Wires and air hoses climb the outside of a robot's right shoulder cheek, and they need a removable cover. They stand up to 12 mm above the cheek's flat face.

Positions are from the joint axis, on that face. The face is round at the top, 53 mm above the axis. It is about 103 mm wide at the axis, 110 mm at 55 mm below and 94 mm at the lower end. There, 126 mm below the axis, a ledge of the casting crosses it and bulges 15 mm above the face; the cover should carry that surface on. M3 threads, at least 5.2 mm deep, are at (0, 44), (±47, −47) and (32, −107). The top one is open at the back, 5.2 mm down, where a stop on the arm runs past, so no screw may reach further there. The cover is bumped in transport and opened at each cable repair. Indoor use, one per robot, 1,200 a year.

The outside carries the casting's curve upward from the ledge. It is highest, 18 mm, in the lower half and closes in a rounded top. A double-curved shell like this calls for a mould, and PC-ABS takes bumps and paint.

The walls are 2.5 mm, up to 3 mm where they come down to the face, and 2 mm along the lower edge. At the axis that leaves about 13 mm inside in the middle and 12 mm at 20 mm to either side, so the 12 mm bundle must pass within that. The lower edge stops 0.6 mm short of the ledge, so that the cover seats on its rim and not on the casting below. It leans slightly, so that it draws from the mould.

Four M3x8 screws pass through bosses that stand on the face, and go 5 mm into the threads. Their heads bear 3 mm above it: at the two side screws the shell is under 7 mm high and falls outward, so a 3 mm head is sunk on one side and about 1 mm proud on the other. The inner corner along the lower edge has a 1.3 mm radius. The roots of the four bosses have one of 0.6 mm, a quarter of the wall, because PC-ABS cracks from sharp corners when it is bumped.

CAD program (build123d, mm):

```python
"""Shoulder cover. The joint axis lies along y at x = 0, z = 345; the cheek's face is at y = -66, and the cover stands out from it toward -y, with z up."""

import math
from bisect import bisect
from functools import cache
from itertools import accumulate
from types import SimpleNamespace as Sizes
from build123d import *

J2_HEIGHT = 345
MIDDLE = (0, 0)
DRAFT = 1.5
GAP = 0.6
SKIRT = 197
CHEEK_R = 58.5
SHOULDER_ROWS = [(SKIRT - 5, -81, 81, 81, 81, 2, 2, 2, 0), (225, -81, 81, 81, 81, 2, 2, 2, 0), (250, -80.5, 80.5, 80, 82, 2, 2.1, 2.3, 0),
                 (270, -77, 77, 79.5, 83, 2, 2.7, 3, 0), (290, -68, 68, 80, 84, 2, 4.6, 4.8, 0), (315, -61, 61, 81, 84, 2, 9, 7, 0),
                 (J2_HEIGHT, -CHEEK_R, CHEEK_R, 81, 82, 2, 16, 8, 0)]
SHOULDER_LEDGE = 219
SHOULDER_SEAM = -66
SHOULDER_COVER_SCREWS = [(0, 389), (47, 298), (-47, 298), (32, 238)]
COVER_WALL = 2
SHOULDER_COVER_WALL = 2.5
COVER_BLEND = 1.3  # inside, where walls meet: over half of the 2.5 mm wall
BOSS_BLEND = 0.6  # inside, round the roots of the bosses: a quarter of the wall
ROOM_PAST = 5  # the room is drawn this far past the rim, so that the radius also fits round the bosses that stand close to it
SEAT = {"cap": 2.5, "shoulder": 3, "arm": 4, "forearm": 3.5, "wrist": 9}  # from the rim of a cover to the heads of its screws


def normal(way):
    return Vector(*[(1 if way[0] == "+" else -1) * (axis == way[1]) for axis in "XYZ"])


def point(way, level, at):
    k = "XYZ".index(way[-1])
    return Vector(*at[:k], level, *at[k:])


def spot(way, level, at=MIDDLE):
    """A place on a face, with z out of it."""
    return Plane(point(way, level, at), x_dir=(0, 1, 0) if way[1] == "X" else (1, 0, 0), z_dir=normal(way)).location


def spots(way, level, points):
    return [spot(way, level, at) for at in points]


def across(axis, level):
    """The sketch plane square to an axis."""
    return {"X": Plane.YZ.offset(level), "Y": Plane.XZ.offset(-level), "Z": Plane.XY.offset(level)}[axis]


def oblong(width, height, radius, at=MIDDLE):
    with BuildSketch() as sketch:
        with Locations(at):
            if 2 * radius >= min(width, height):
                SlotOverall(max(width, height), min(width, height), rotation=90 * (height > width))
            elif radius:
                RectangleRounded(width, height, radius)
            else:
                Rectangle(width, height)
    return sketch.sketch


def outline(points, radius=0):
    with BuildSketch() as sketch:
        with BuildLine():
            Polyline(*points, close=True)
        make_face()
        if radius:
            fillet(sketch.vertices(), radius)
    return sketch.sketch


def prism(axis, sketch, start, end, taper=0, rounding=0):
    """A sketch extruded along an axis, narrowing by taper degrees, its far edge rounded."""
    way = normal(("+" if end > start else "-") + axis)
    with BuildPart() as part:
        for face in (across(axis, start) * sketch).faces():
            extrude(face, abs(end - start), dir=way)
        if taper:
            draft([face for face in part.faces() if abs(face.normal_at().dot(way)) < 0.01], Plane(point(axis, start, MIDDLE), z_dir=way), taper)
        if rounding:
            fillet(part.faces().sort_by(Axis((0, 0, 0), way))[-1].edges(), rounding)
    return part.part


def revolved(points, radius=0):
    """A solid of revolution about z from (radius, z) points."""
    with BuildPart() as part:
        revolve(Plane.XZ * outline(points, radius), Axis.Z)
    return part.part


def section(z, back, front, left, right, full, full_left, full_right, narrowing):
    """One outline of a loft. Fullness 2 is an ellipse, 8 nearly square; both halves lean in from the parting plane."""
    middle, deep, halves, count = (back + front) / 2, (front - back) / 2, [], 20
    for half, power in ((left, full_left), (-right, full_right)):
        lean = min(math.tan(math.radians(DRAFT)) * abs(half) * min(1, power / 2 - 1), deep / 2)
        fine = []
        for k in range(401):
            turn = math.pi * (1 - math.cos(k * math.pi / 400)) / 2
            u, v = math.copysign(abs(math.cos(turn)) ** (2 / full), math.cos(turn)), math.sin(turn) ** (2 / power) if 0 < k < 400 else 0
            fine.append((middle + (deep - lean * v) * u, half * v * (1 - narrowing * u), z))
        run = [0, *accumulate(map(math.dist, fine, fine[1:]))]
        marks = [(bisect(run, s := run[-1] * k / count) - 1, s) for k in range(1, count)]
        between = [tuple(a + (b - a) * (s - run[i]) / (run[i + 1] - run[i]) for a, b in zip(fine[i], fine[i + 1])) for i, s in marks]
        halves.append(Edge.make_spline([Vector(p) for p in (fine[0], *between, fine[-1])], parameters=list(range(count + 1))))
    return Wire(halves)


def even(rows, count):
    """Rows at even steps, on curves that pass through the given ones and never overshoot them."""
    steps = [math.hypot(b[0] - a[0], max(abs(v - u) for u, v in zip(a[1:5], b[1:5]))) for a, b in zip(rows, rows[1:])]
    rates = [[(v - u) / h for u, v in zip(a, b)] for a, b, h in zip(rows, rows[1:], steps)]
    slopes = [rates[0], *([2 * p * q / (p + q) if p * q > 0 else 0 for p, q in zip(a, b)] for a, b in zip(rates, rates[1:])), rates[-1]]
    out = []
    for i in range(count):
        s, k = i * sum(steps) / (count - 1), 0
        while k < len(steps) - 1 and s > steps[k]:
            s, k = s - steps[k], k + 1
        t, h = s / steps[k], steps[k]
        out.append([(1 + 2 * t) * (1 - t) ** 2 * a + t * (1 - t) ** 2 * h * p + t * t * (3 - 2 * t) * b + t * t * (t - 1) * h * q
                    for a, b, p, q in zip(rows[k], rows[k + 1], slopes[k], slopes[k + 1])])
    return out


def headed(rows):
    """The rows, closed by a barrel about y that is centred on the last of them."""
    z, _, radius, left, right, _, full_left, full_right, _ = rows[-1]
    turns = [(math.sin(a), math.cos(a)) for a in map(math.radians, range(25, 86, 5))]
    return [*rows, *[(z + radius * s, -radius * c, radius * c, left * c ** (2 / full_left), right * c ** (2 / full_right), 2, full_left, full_right, 0) for s, c in turns]]


def inset(rows, wall):
    return [(z, back + wall, front - wall, left - wall, right - wall, *rest) for z, back, front, left, right, *rest in rows]


def body(rows, count=22):
    return Solid.make_loft([section(*row) for row in even(rows, count)])


def block(x, y, z):
    """A box between limits."""
    return Solid.make_box(x[1] - x[0], y[1] - y[0], z[1] - z[0], Plane((x[0], y[0], z[0])))


def is_corner(edge, part):
    normals = [face.normal_at(edge @ 0.5) for face in part.faces() if edge in face.edges()]
    return normals[0].get_angle(normals[-1]) > 10


def blended(shape, way, level, radius=COVER_BLEND):
    """A cover's room or outside, with all corners above its rim rounded."""
    with BuildPart() as part:
        add(shape)
        fillet([e for e in part.edges() if (e @ 0.5 - point(way, level, MIDDLE)).dot(normal(way)) > 0.1 and is_corner(e, part)], radius)
    return part.part


def cover(way, level, outside, hollow, screws, seat, gate, facing="-Z", notches=()):
    """A shell that lies on a face, with a flat on its rim for the gate, and bosses and recesses for M3 screws whose heads bear at the height seat."""
    gate = Plane(point(way, level, gate), x_dir=normal(facing), z_dir=normal(way))
    outside += gate * block((-1.2, 0.05), (-2.2, 2.2), (0, 1.4))
    places = spots(way, level, screws)
    boss = revolved([(0, -ROOM_PAST - 1), (4.37, -ROOM_PAST - 1), (5.3, 30), (0, 30)])
    recess = revolved([(0, 0), (1.7, 0), (1.8, seat), (3.1, seat), (3.6, 30), (0, 30)])
    if notches:
        places = [place * Rot(0, 0, angle if way[0] == "-" else -angle) for place, angle in zip(places, notches)]
        boss = prism("Z", oblong(19.6, 9.6, 5, (5, 0)), -1, 30, -DRAFT)
        recess += prism("Z", oblong(16.8, 6.8, 4, (5, 0)), seat, 31, -DRAFT)
    return Sizes(way=way, gate=gate, outside=outside, room=hollow.cut(*[p * boss for p in places]), recesses=[p * recess for p in places])


@cache
def shoulder_skin():
    return body(headed(SHOULDER_ROWS))


@cache
def shoulder_cover():
    def beyond_seam(wall, past=0):
        z = SHOULDER_LEDGE + GAP + wall
        start = SHOULDER_SEAM + past
        return prism("X", outline([(start, z - past * 1.5 / 34), (-100, z + 1.5), (-100, 430), (start, 430)]), -100, 100)

    room_end = SHOULDER_SEAM + ROOM_PAST
    hollow = blended(body(headed(inset(SHOULDER_ROWS, SHOULDER_COVER_WALL))) & beyond_seam(COVER_WALL, ROOM_PAST), "-Y", room_end)
    whole = cover("-Y", SHOULDER_SEAM, shoulder_skin() & beyond_seam(0), hollow, SHOULDER_COVER_SCREWS, SEAT["shoulder"], (0, SHOULDER_LEDGE + GAP))
    whole.room = blended(whole.room, "-Y", room_end, BOSS_BLEND)  # only the roots of the bosses are still sharp
    return whole


shell = shoulder_cover()

with BuildPart() as part:
    add(shell.outside)
    add(shell.room, mode=Mode.SUBTRACT)
    add(shell.recesses, mode=Mode.SUBTRACT)

result = part.part
```
